Design the fixed half of a drone arm's fold joint. x runs outward on the arm's axis from the pivot, z up.

- Root tube: 38 mm round, four flats 36 mm apart at x = -61, narrowing at 0.55 degrees to its end at x = -10. M3 threads on all four sides at x = -51 and -23. An 8 mm hole on top at x = -37 lets out an aerial's lead; it must stay open through this part, and a rubber plug shuts it when unused.
- Pivot: vertical at y = -28; 6 mm shoulder screw, 45 mm long, in two bushes of 9 mm with 2 mm flanges.
- Swinging half: 44 mm round from x = 9.3, with a knuckle 20.4 mm high and a spring washer under it, 0.6 mm when squeezed.
- Locking sleeve: slides on from outside over both halves, x = 12 to 82; thread 51 mm, pitch 4 mm.
- Catch: two M3 screws at x = 3, y = 26, z = ±17.5.
- The neighbour's folded tube must stop at x = -28, y = 34.5, lying at 48 degrees to the arm.

A motor lead passes through, 25 mm at most. Lift bends the joint by 57 N m at the pivot and 66 N m at x = -61. Outdoors, wet; 12,000 a year.

So many interfaces in one piece, 12,000 times a year, call for injection moulding; PA6-GF30 gives the stiffness.

The root tube wedges into a cuff whose flats have its taper and 0.04 mm of press. The cuff is 44 mm across, 4 mm thick over the flats, and screwed from four sides.

Outward runs a half-round trough, in which the swinging half lies when open. Being half-round, it lets the arm swing out, and its thread leaves the mould without unscrewing. It ends in a cone at x = 47 to 52, on which the sleeve can wedge.

Two lugs hold the knuckle with a 21 mm gap. They measure 47 mm overall and the shoulder only 45 mm, so the lower bush and nut are sunk in the lower lug. The bush seats are reamed in line after moulding. Pockets keep lugs and flange from becoming solid lumps.

The far side of the flange is flat for the catch, and a 4.4 mm rib on the cuff stops the neighbour's tube.

CAD program (CadQuery, mm):

```python
"""Fixed hinge."""

import math
import cadquery as cq

ARM_TIP = 735
PIVOT_R, PIVOT_Y, FOLD = 326, -28, 138.3  # pivot along and beside the arm; fold angle
DRAFT = 1
RIB_DRAFT = 0.6
M3_CLEAR = 3.4
M3_INSERT = 4
SEAT_TAPER, SEAT_GRIP = 0.55, 0.04  # of the root tube's flats, which wedge into the cuff; the press on each
INNER_D = 38
INNER_FLATS = 36
CUFF_START, CUFF_END, CUFF_D, CUFF_SEAT = -61, -10, 44, 23
CUFF_SCREWS, BLANK_X, BLANK_HOLE = (-51, -23), -37, 8
FLANGE_X, FLANGE_Y, FLANGE_H = (-3, 9), 26, 23.5
LUG_GAP, LUG_PLAN = 10.5, [(-19, -36), (9, -36), (9, 2), (-19, -19)]
LUG_POCKETS = [[(-16.5, -33.5), (-8, -33.5), (-8, -28), (-16.5, -28)], [(-16.5, -26), (-7.5, -26), (-12, -17), (-16.5, -20.5)],
               [(-6, -23.5), (-2, -21), (-2, -9.5), (-10, -15.5)], [(0, -21), (6.5, -23), (6.5, -6), (0, -8)]]
CABLE_BORE = 35
PIVOT_L = 45
BUSH_D = 9
BUSH_T = 2
STOP_FACE, STOP_H = (11.5, 15), 4.4  # the rib that a folded tube lies against, from that tube's tip
NUT_SEAT, NUT_WELL = FLANGE_H + 2 * BUSH_T + 0.2 - PIVOT_L, 12.6  # the pivot's nut is sunk in the lower lug, and stops on the shoulder 0.2 short of the bush
SWING_D = 44
CONE_START, TROUGH_END, TROUGH_CONE = 47, 52, (24.3, 23.55)
LOCK_THREAD = 51
LOCK_PITCH = 4
LOCK_TURNS = 4
LOCK_CREST = 1.3
LOCK_FLANK = 15
LOCK_FIRST = 14
SLEEVE_LEAD, TROUGH_LEAD = 1.6, 1  # chamfers that lift a sagging sleeve onto the trough
CARBON_D = 40
CLIP_X = sum(FLANGE_X) / 2
CLIP_SCREW_Z = 17.5
X, Y, Z = cq.Vector(1, 0, 0), cq.Vector(0, 1, 0), cq.Vector(0, 0, 1)
LOCK_AXIS = cq.Plane((0, 0, 0), -Y, X)  # along the arm, seen from a hinge


def slope(length, angle=DRAFT):
    return length * math.tan(math.radians(angle))


def outline(points, radius=0):
    """A closed sketch through the points, with rounded corners."""
    sketch = cq.Sketch().polygon([*points, points[0]])
    return sketch.vertices().fillet(radius).reset() if radius else sketch


def oblong(x0, x1, y0, y1):
    return [(x0, y0), (x1, y0), (x1, y1), (x0, y1)]


def set_in(points, by):
    """An anticlockwise outline with its sides moved inward."""
    lines = []
    for (x0, y0), (x1, y1) in zip(points, points[1:] + points[:1]):
        length = math.hypot(x1 - x0, y1 - y0)
        a, b = (y0 - y1) / length, (x1 - x0) / length
        lines.append((a, b, a * x0 + b * y0 + by))
    return [((c * e - b * f) / (a * e - b * d), (a * f - c * d) / (a * e - b * d)) for (a, b, c), (d, e, f) in zip(lines[-1:] + lines, lines)]


def faceted(*levels):
    """A loft with plane facets through (z, outline) levels."""
    rings = [[(x, y, z) for x, y in points] for z, points in levels]
    sides = [[a[k - 1], a[k], b[k], b[k - 1]] for a, b in zip(rings, rings[1:]) for k in range(len(a))]
    faces = [cq.Face.makeFromWires(cq.Wire.makePolygon([cq.Vector(*v) for v in p], close=True)) for p in (rings[0][::-1], *sides, rings[-1])]
    return cq.Solid.makeSolid(cq.Shell.makeShell(faces))


def drafted(sketch, height):
    """Extrudes a sketch from its parting plane with draft, both ways."""
    return cq.Workplane("XY").placeSketch(sketch).extrude(height, taper=RIB_DRAFT).mirror("XY", union=True)


def turned(profile, start):
    """Revolves (radius, x) points about the arm's axis, from the side start."""
    return cq.Workplane(cq.Plane((0, 0, 0), start, start.cross(X))).polyline(profile).close().revolve(360, (0, 0), (0, 1))


def pin(at, way, d, length, taper=0):
    """A round boss or hole of diameter d at its start; it narrows with a positive taper."""
    at = cq.Vector(at)
    if taper:
        return cq.Solid.makeCone(d / 2, d / 2 - slope(length, taper), length, at, way)
    return cq.Solid.makeCylinder(d / 2, length, at, way)


def block(x0, x1, y0, y1, z0, z1):
    return cq.Solid.makeBox(x1 - x0, y1 - y0, z1 - z0, cq.Vector(x0, y0, z0))


def lock_thread(first, turns):
    """The upper halves of the turns of a coarse thread along the arm."""
    root, crest, tip = TROUGH_CONE[0] - 0.3, LOCK_THREAD / 2, LOCK_CREST / 2
    foot = tip + slope(crest - root, LOCK_FLANK)
    turn = (
        cq.Workplane("XZ")
        .polyline([(root, -foot), (crest, -tip), (crest, tip), (root, foot)])
        .close()
        .sweep(cq.Wire.makeHelix(LOCK_PITCH, LOCK_PITCH / 2, crest), isFrenet=True)
        .rotate((0, 0, 0), (0, 0, 1), 90)
    )
    return [turn.translate((0, 0, first + (k + 0.25) * LOCK_PITCH)).val().moved(cq.Location(LOCK_AXIS)) for k in range(turns)]


def flats_taper(start, mouth, end, grip=0):
    """A square taper along X that has the size of an inner tube's flats at a socket's mouth."""
    way = math.copysign(1, mouth - start)
    levels = []
    for z in (way * (start - mouth), way * (end - mouth)):
        flat = INNER_FLATS / 2 - grip + slope(z, SEAT_TAPER)
        levels.append((z, oblong(-flat, flat, -flat, flat)))
    return faceted(*levels).moved(cq.Location(cq.Plane((mouth, 0, 0), Y, X * way)))


def tube_socket(start, mouth):
    """The room for an inner tube along X. Its four flats bear on the tube's from end to end; the arcs between them stand clear."""
    way = math.copysign(1, mouth - start)
    room = pin(X * start, X * way, INNER_D + 0.3, abs(mouth - start) + 1, -RIB_DRAFT)
    return room.intersect(flats_taper(start - way, mouth, mouth + 2 * way, SEAT_GRIP))


def insert_hole(at, way, depth):
    """The 4 mm hole that an M3 heat-set insert asks for, cored on below it."""
    return pin(at, way, M3_INSERT + 0.06, depth, RIB_DRAFT)


def trough_seat(x):
    """A point of the slight taper on which the swinging half lies in the trough, as (radius, x)."""
    return SWING_D / 2 - slope(TROUGH_END - x, RIB_DRAFT), x


def hinge_window(reach):
    """The gap between the lugs, in which the knuckle swings."""
    return cq.Workplane(obj=block(-7.5, FLANGE_X[1] + 1, -reach, -12, -LUG_GAP, LUG_GAP)).union(
        block(-11, 0, -reach, -CUFF_D / 2 - 0.5, -LUG_GAP, LUG_GAP))


def hinge_side_pockets(side, reach):
    """Pockets in the web behind the knuckle (side -1) and in the clip's seat (side 1), down to the round wall inside."""
    x0, x1, high, floor = (-16.8, -13.2, 9.5, CUFF_D + 0.4) if side < 0 else (-0.5, 6.5, 12.5, CABLE_BORE + 5)
    cells = [oblong(x0, x1, z, z + high) for z in (-1 - high, 1)]
    place = cq.Location(cq.Plane((0, 0, 0), X, Y * side))
    return [faceted((10, cell), (reach, set_in(cell, -slope(reach - 10, RIB_DRAFT)))).moved(place).cut(pin(X * CUFF_START, X, floor, 100))
            for cell in cells]


def fold_stop():
    """The plan of the rib on a cuff, whose face lies along the next arm's tube when that is folded."""
    folded = cq.Location((-PIVOT_R, 0, 0), (0, 0, 1), 90) * cq.Location((PIVOT_R, PIVOT_Y, 0), (0, 0, 1), -FOLD)
    near, far = ((folded * cq.Location((ARM_TIP - PIVOT_R - back, -PIVOT_Y - CARBON_D / 2, 0))).toTuple()[0] for back in STOP_FACE)
    return [(near[0], INNER_D / 2), (near[0], near[1]), (far[0], far[1]), (far[0] - 8, INNER_D / 2)]


back, front = FLANGE_X
pockets = (
    cq.Workplane(obj=cq.Compound.makeCompound(
        [faceted((LUG_GAP + 2.5, set_in(p, 0.2)), (FLANGE_H + 1, p)) for p in LUG_POCKETS + [oblong(back + 2.5, front - 2.5, -3.5, 10)]]))
    .cut(pin((CUFF_START, 0, 0), X, CUFF_D + 0.4, CUFF_END + 2.5 - CUFF_START))
    .cut(pin((CUFF_END, 0, 0), X, CABLE_BORE + 5, 30))
    .mirror("XY", union=True)
    .cut(pin((0, PIVOT_Y, -LUG_GAP), -Z, NUT_WELL + 3.6, FLANGE_H, DRAFT))
)

# Threaded trough, with the cone that the sleeve wedges onto the swinging half
hinge = turned([trough_seat(front - 1), (TROUGH_CONE[0], front - 1), (TROUGH_CONE[0], CONE_START), (TROUGH_CONE[1], TROUGH_END),
                (TROUGH_CONE[1] - TROUGH_LEAD, TROUGH_END + SLEEVE_LEAD), trough_seat(TROUGH_END + SLEEVE_LEAD)], -Y)
for turn in lock_thread(LOCK_FIRST - LOCK_PITCH / 2, LOCK_TURNS):
    hinge = hinge.union(turn)
hinge = hinge.intersect(block(0, 100, 1, 50, -50, 50))

# Cuff, flange and lugs
cuff = turned([(0, CUFF_START), (CUFF_D / 2 + 0.8, CUFF_START), (CUFF_D / 2 + 0.8, CUFF_START + 3), (CUFF_D / 2, CUFF_START + 4), (CUFF_D / 2, 0), (0, 0)], Y)
flange = drafted(outline(oblong(back, front, -20, FLANGE_Y + 1)), FLANGE_H).cut(block(back - 1, front + 1, FLANGE_Y, FLANGE_Y + 5, -50, 50))
hinge = hinge.union(cuff).union(flange).union(drafted(outline(LUG_PLAN, radius=5), FLANGE_H))
for x in CUFF_SCREWS:
    for way in (Z, -Z):
        hinge = hinge.union(pin(X * x + way * CUFF_SEAT, -way, 7, 4, -5))
for way in (Y, -Y):
    seat = cq.Plane(X * (sum(CUFF_SCREWS) / 2) + way * (CUFF_SEAT - 4), X, way)
    hinge = hinge.union(cq.Workplane(seat).slot2D(CUFF_SCREWS[1] - CUFF_SCREWS[0] + 7.7, 7.7).extrude(4, taper=5))
hinge = (
    hinge.union(drafted(outline(fold_stop()), STOP_H / 2))
    .union(pin((BLANK_X, 0, CUFF_SEAT), -Z, 14, 4, -5))
    .cut(pockets)
    .cut(hinge_window(40))
)
for pocket in hinge_side_pockets(-1, 40) + hinge_side_pockets(1, 40):
    hinge = hinge.cut(pocket)

# Bores and holes
hinge = (
    hinge.cut(tube_socket(CUFF_END, CUFF_START))
    .cut(pin((CUFF_START, 0, 0), X, INNER_D + 2.2, 2.5, 45))
    .cut(pin((CUFF_END, 0, 0), X, CABLE_BORE, front - CUFF_END, -RIB_DRAFT))
)
for x in CUFF_SCREWS:
    for way in (Z, Y, -Y, -Z):
        hinge = hinge.cut(pin((x, 0, 0), way, M3_CLEAR - 0.4, CUFF_SEAT, -RIB_DRAFT))
hinge = (
    hinge.cut(pin((BLANK_X, 0, CUFF_SEAT), -Z, BLANK_HOLE, 8, RIB_DRAFT))
    .cut(pin((0, PIVOT_Y, -FLANGE_H), Z, BUSH_D, 2 * FLANGE_H))
    .cut(pin((0, PIVOT_Y, NUT_SEAT), -Z, NUT_WELL, FLANGE_H, -DRAFT))
)
for s in (1, -1):
    hinge = hinge.cut(insert_hole((CLIP_X, FLANGE_Y, s * CLIP_SCREW_Z), -Y, 14))

result = hinge
```
